The cast base of an industrial robot has a service window in its side wall, through which a fitter reaches a grease drain. We need a removable cover for it, 600 a year. The window is 202 wide and 96 high with 15 mm corners. From its centre, the flat wall round it runs 141 to one side, 179 to the other, 82 down and 74 up, where the top edge begins to round. The iron is 15 thick. A closed-cell foam gasket, 3 mm thick and squeezed to 2, lies between wall and cover. Dust and splashes have to stay out (IP54), and nothing loads the cover but the gasket.

A flat plate does this job, so I laser-cut it from 3 mm S235 and paint it. No bends or tooling are needed.

The plate is 278 x 150 with 6 mm corners. That laps the window by 38 mm at each side and by 26 to 28 mm above and below, which leaves a broad land for the foam and stays on the flat of the wall.

Four M8 screws hold it, at the corners of a 242 x 120 rectangle. They lie outside the window, so they go into the 15 mm wall and pass through the foam's land. Their 9 mm holes are cut with the outline. The long sides have 242 mm between screws, and the plate can bow a little there under the foam's push, so the splash test should look at those edges first.

CAD program (OpenSCAD, mm):

```openscad
/* Side cover. The window's centre is at x = -39, y = 90; y points up, the wall's 141 side is toward -x, and the foam lies against z = 0. */

$fn = 96;
eps = 0.1;

M8_CLEAR = 9;

SIDE_COVER = [-178, 100, 14, 164, 6];  // u0, u1, v0, v1, radius
SIDE_COVER_SCREWS = [for (x = [-160, 82], z = [30, 150]) [x, z]];
COVER_THICK = 3;

module oblong(u0, u1, v0, v1, radius) {
    offset(r = radius)
        offset(delta = -radius)
            translate([u0, v0])
                square([u1 - u0, v1 - v0]);
}

module cover() {
    difference() {
        linear_extrude(COVER_THICK)
            oblong(SIDE_COVER[0], SIDE_COVER[1], SIDE_COVER[2], SIDE_COVER[3], SIDE_COVER[4]);

        for (p = SIDE_COVER_SCREWS)
            translate([p[0], p[1], -eps])
                cylinder(d = M8_CLEAR, h = COVER_THICK + 2 * eps);
    }
}

cover();
```
